- Lower half of a folding quadcopter arm: it folds 113° anticlockwise on the body and carries motor and foot.
- Datum: pivot axis, beam along +x, heights from the floor.
- Pivot post: 3.1 mm. Below it a fixed stub, 5.4 across, rises to 15.2; the floor round it is at 14.0, in a well of radius 5.0.
- Upper half: joins at 18.6. Its two lips, 0.7 thick, hang inside the beam's side walls down to 17.6, from x = 9.2 to 10.8. Its barb, 36° wide, has radius 4.85 about the motor and its top at 19.75. Its spring fills the drum's wall above 17.4, from 160° to 302°.
- Motor: 6.0 × 15, axis at x = 18, base at 11.5; two 0.5 mm leads from the base.
- With the arm open, the leads enter the body at 182°, 6.3 from the pivot. They must not rub on the post.
- Foot: 2.8 mm stem from z = 3.0 to 4.5, pushed in from below.
- Landing: 20 N upward at the foot.
- 800,000 a year.

A landing bends the beam with 20 × 13 = 260 N mm at the drum's edge. As an open channel, 5.8 mm wide and 4.5 mm deep with 0.65 mm walls, this half alone would see 260 × 2.9/17.2 = 44 MPa. That suits nylon, with little to spare when damp, and nylon also lets the snap strap bend.

The strap stands at the pod's outer end. Its bar sits 0.15 mm above the barb, and the mould shuts off its window, so no side core is needed.

Four ribs seat the motor. Their crests lie on a 5.8 mm circle and are crushed by the 6.0 mm can, which takes up tolerance. The foot's hole is a collar 1.5 mm deep.

A duct down the pod's inner side brings the leads up into the beam. In the drum they pass round a 4.8 mm sleeve, which turns on the post, and leave over a rounded horn.

The part in CadQuery (millimetres):

```python
"""Lower arm."""

import math
import cadquery as cq

ARM_WALL = 0.65  # the arms, in nylon
DRAFT = 1.0
PLAY = 0.1  # a side, in the pivots
LEAD_IN = 0.3
SLOPE = math.tan(math.radians(DRAFT))
ARM = 18.0
POST_R = 1.6
STUB_TOP = 15.2
ARM_UNDER = 14.1
ARM_SEAM = 18.6
BEAM_W, DRUM_R = 5.8, 4.85
POD_R, POD_KNEE, POD_TOE, POD_END = 4.35, (4.25, 8.4), (3.5, 4.2), (2.3, 3.0)
POD_BORE_R, POD_BORE_BEND, POD_FLOOR = POD_R - ARM_WALL, (3.25, 6.0), 4.5  # the floor is the collar of the foot's stem
DUCT_W, DUCT_FACE, DUCT_UNDER = 3.1, 12.2, 7.2
STRAP_IN, STRAP_OUT, STRAP_FOOT, STRAP_BAR, STRAP_TOP = 4.45, 5.4, 17.3, 19.9, 21.1
STRAP_SPAN = 74
STRAP_WINDOW = 42
RIB_W, RIB_GRIP, RIB_SEAT_R, RIB_H = 0.75, 0.1, 2.5, 4.5  # the can crushes the ribs' crests by RIB_GRIP
LIP_AT = 10.0
LIP_L = 1.6
BEAM_EDGE = 0.25
DRUM_FLOOR_UNDER, DRUM_FLOOR, SLEEVE_R, SLEEVE_TOP = STUB_TOP + PLAY, STUB_TOP + PLAY + ARM_WALL, 2.4, 18.0
GATE_SPAN, GATE_TOP, HORN_R = (152, 212), 17.3, 1.5
TONGUE_KEY = 302
FOOT_STEM_R = 1.4
MOTOR_D, MOTOR_L, MOTOR_FACE = 6.0, 15.0, 26.5


def polar(r, angle):
    return r * math.cos(math.radians(angle)), r * math.sin(math.radians(angle))


def turned(profile, span=(0, 360)):
    """A profile of (radius, height) revolved about z."""
    return (
        cq.Workplane("XZ")
        .polyline(profile)
        .close()
        .revolve(span[1] - span[0], (0, 0), (0, 1))
        .rotate((0, 0, 0), (0, 0, 1), span[0])
    )


def drafted(r, start, end, span=(0, 360)):
    """A round of radius r at height start, narrowing by the draft toward height end."""
    return turned(((0, start), (r, start), (r - abs(end - start) * SLOPE, end), (0, end)), span)


def block(x, y, w, l, start, end, lean=DRAFT):
    """A block of w by l at height start, narrowing toward height end."""
    plane = cq.Plane(origin=(x, y, start), xDir=(1, 0, 0), normal=(0, 0, end - start))
    return cq.Workplane(plane).rect(w, l).extrude(abs(end - start), taper=lean)


def bar(w, start, end, length, r, lean=DRAFT):
    """A bar along x, w wide at height start; it narrows down to height end, where its two edges are rounded."""
    narrow = w / 2 - abs(end - start) * math.tan(math.radians(lean))
    return (
        cq.Workplane("YZ")
        .polyline([(-w / 2, start), (w / 2, start), (narrow, end), (-narrow, end)])
        .close()
        .extrude(length)
        .edges("|X and <Z")
        .fillet(r)
    )


def pod(inset):
    """The motor pod about its own axis; with inset, its bore."""
    if inset:
        knee = (POD_BORE_R - (ARM_SEAM - POD_KNEE[1]) * SLOPE * 0.6, POD_KNEE[1])
        return turned(((0, ARM_SEAM), (POD_BORE_R, ARM_SEAM), knee, POD_BORE_BEND, (POD_TOE[0] - ARM_WALL, POD_FLOOR), (0, POD_FLOOR)))
    flank = cq.Edge.makeTangentArc(cq.Vector(*POD_KNEE), cq.Vector(-0.07, -1), cq.Vector(*POD_TOE))
    middle = flank.positionAt(0.5)
    return (
        cq.Workplane("XZ")
        .moveTo(0, POD_END[1])
        .lineTo(0, ARM_SEAM)
        .lineTo(POD_R, ARM_SEAM)
        .lineTo(*POD_KNEE)
        .threePointArc((middle.x, middle.y), POD_TOE)
        .tangentArcPoint(POD_END, relative=False)
        .close()
        .revolve(360, (0, 0), (0, 1))
    )


def strap():
    """The loop at the pod's outer end that snaps over the upper half's barb."""
    loop = turned(((POD_R - 0.3, STRAP_FOOT), (POD_R + 0.35, STRAP_FOOT), (STRAP_OUT - 0.03, ARM_SEAM - 0.4), (STRAP_OUT, ARM_SEAM), (STRAP_OUT - 0.04, STRAP_TOP - 0.15), (STRAP_OUT - 0.2, STRAP_TOP),
                   (STRAP_IN + LEAD_IN, STRAP_TOP), (STRAP_IN, STRAP_TOP - 0.4), (STRAP_IN - 0.02, ARM_SEAM), (POD_R - 0.3, ARM_SEAM)), (-STRAP_SPAN / 2, STRAP_SPAN / 2))
    window = turned(((0, 0), (STRAP_OUT + 1, 0), (STRAP_OUT + 1, STRAP_BAR), (0, STRAP_BAR)), (-STRAP_WINDOW / 2, STRAP_WINDOW / 2))
    return loop.cut(window)


def lower_arm_skin():
    """Drum, beam, duct and pod. The drum is hollow underneath, over the frame's stub; the foot's hole has a lead-in."""
    foot_hole = turned(((0, POD_END[1]), (FOOT_STEM_R + LEAD_IN, POD_END[1]), (FOOT_STEM_R, POD_END[1] + LEAD_IN), (0, POD_END[1] + LEAD_IN)))
    return (
        drafted(DRUM_R, ARM_SEAM, ARM_UNDER)
        .edges("<Z")
        .chamfer(LEAD_IN)
        .union(bar(BEAM_W, ARM_SEAM, ARM_UNDER, ARM, BEAM_EDGE))
        .union(block((DUCT_FACE + ARM) / 2, 0, ARM - DUCT_FACE, DUCT_W, ARM_UNDER, DUCT_UNDER))
        .cut(drafted(DRUM_R - ARM_WALL - PLAY, ARM_UNDER, DRUM_FLOOR_UNDER))
        .union(pod(0).translate((ARM, 0, 0)))
        .cut(foot_hole.translate((ARM, 0, 0)))
    )


def beam_room(end):
    """The hollow of the drum and the beam, from the arm's seam to height end."""
    reach = ARM - POD_R + 0.2
    return drafted(DRUM_R - ARM_WALL, ARM_SEAM, end).union(block(reach / 2, 0, reach, BEAM_W - 2 * ARM_WALL, ARM_SEAM, end))


HORN_AT = DRUM_R - HORN_R - 0.15
HORN_FLANK = GATE_SPAN[0] + math.degrees(math.acos((SLEEVE_R - HORN_R) / HORN_AT))  # where the leads leave the sleeve for the horn


def horn():
    """The round cheek of the gate, over which the leads wind onto the drum; a straight flank joins it to the sleeve."""
    x, y = polar(HORN_AT, GATE_SPAN[0])
    dx, dy = polar(HORN_R, HORN_FLANK)
    base = (0, 0, DRUM_FLOOR)
    flank = (
        cq.Workplane("XY", origin=base)
        .polyline([(0, 0), (x, y), (x + dx, y + dy), polar(SLEEVE_R - 0.05, HORN_FLANK)])
        .close()
        .extrude(GATE_TOP - DRUM_FLOOR)
    )
    return cq.Workplane("XY", origin=base).moveTo(x, y).circle(HORN_R).extrude(GATE_TOP - DRUM_FLOOR).union(flank)


def motor_room():
    """The pod's bore, less four ribs that seat the motor and grip its can."""
    seat, grip = MOTOR_FACE - MOTOR_L, MOTOR_D / 2 - RIB_GRIP
    rib = (
        cq.Workplane("XY", origin=(0, 0, seat))
        .polyline([(grip, 0), (grip + RIB_W / 3, -RIB_W / 3), (POD_R, -RIB_W / 3), (POD_R, RIB_W / 3), (grip + RIB_W / 3, RIB_W / 3)])
        .close()
        .extrude(ARM_SEAM - seat)
        .cut(turned(((0, seat + RIB_H), (grip, seat + RIB_H), (POD_R, ARM_SEAM), (0, ARM_SEAM))))
        .union(block((RIB_SEAT_R + POD_R) / 2, 0, POD_R - RIB_SEAT_R + 0.15, RIB_W, POD_FLOOR, seat, DRAFT * 0.6))
    )
    room = pod(ARM_WALL)
    for angle in (45, 135, 225, 315):
        room = room.cut(rib.rotate((0, 0, 0), (0, 0, 1), angle))
    stem = cq.Workplane("XY", origin=(0, 0, POD_END[1])).circle(FOOT_STEM_R).extrude(POD_FLOOR - POD_END[1])
    return room.union(stem)


floor, bore = ARM_UNDER + ARM_WALL, POST_R + PLAY - 0.03
sector = lambda z, span: turned(((0, z), (DRUM_R + 1, z), (DRUM_R + 1, ARM_SEAM), (0, ARM_SEAM)), span)
room = (
    beam_room(floor)
    .cut(drafted(DRUM_R - PLAY, floor, DRUM_FLOOR))
    .union(sector(DRUM_FLOOR, GATE_SPAN))
    .union(sector(GATE_TOP, (GATE_SPAN[1], TONGUE_KEY + 2)))
)
arm = (
    lower_arm_skin()
    .cut(room)
    .cut(block((DUCT_FACE + ARM_WALL + ARM) / 2 - 0.05, 0, ARM - DUCT_FACE - ARM_WALL + 0.1, DUCT_W - 2 * ARM_WALL + 0.15, ARM_SEAM, DUCT_UNDER + ARM_WALL))
    .cut(motor_room().translate((ARM, 0, 0)))
    .union(strap().translate((ARM, 0, 0)))
)
# The sleeve runs on the post and keeps the leads off it; both cheeks of the gate are round.
cheek_x, cheek_y = polar(DRUM_R - ARM_WALL / 2 - 0.04, GATE_SPAN[1])
arm = (
    arm.union(drafted(SLEEVE_R, DRUM_FLOOR, SLEEVE_TOP))
    .union(horn())
    .union(drafted(ARM_WALL / 2 - 0.02, DRUM_FLOOR, GATE_TOP).translate((cheek_x, cheek_y, 0)))
    .cut(turned(((0, SLEEVE_TOP), (bore + LEAD_IN, SLEEVE_TOP), (bore, SLEEVE_TOP - LEAD_IN), (bore - 0.04, DRUM_FLOOR_UNDER), (0, DRUM_FLOOR_UNDER))))
)
# Two ribs behind the upper half's lips keep its barb in the strap.
for side in (-1, 1):
    y = side * (BEAM_W - 2 * ARM_WALL - 0.4) / 2
    arm = arm.union(block(LIP_AT - LIP_L / 2 - ARM_WALL / 2 - PLAY / 2, y, ARM_WALL, 0.9, floor, ARM_SEAM - 0.2, DRAFT * 0.6))

result = arm
```
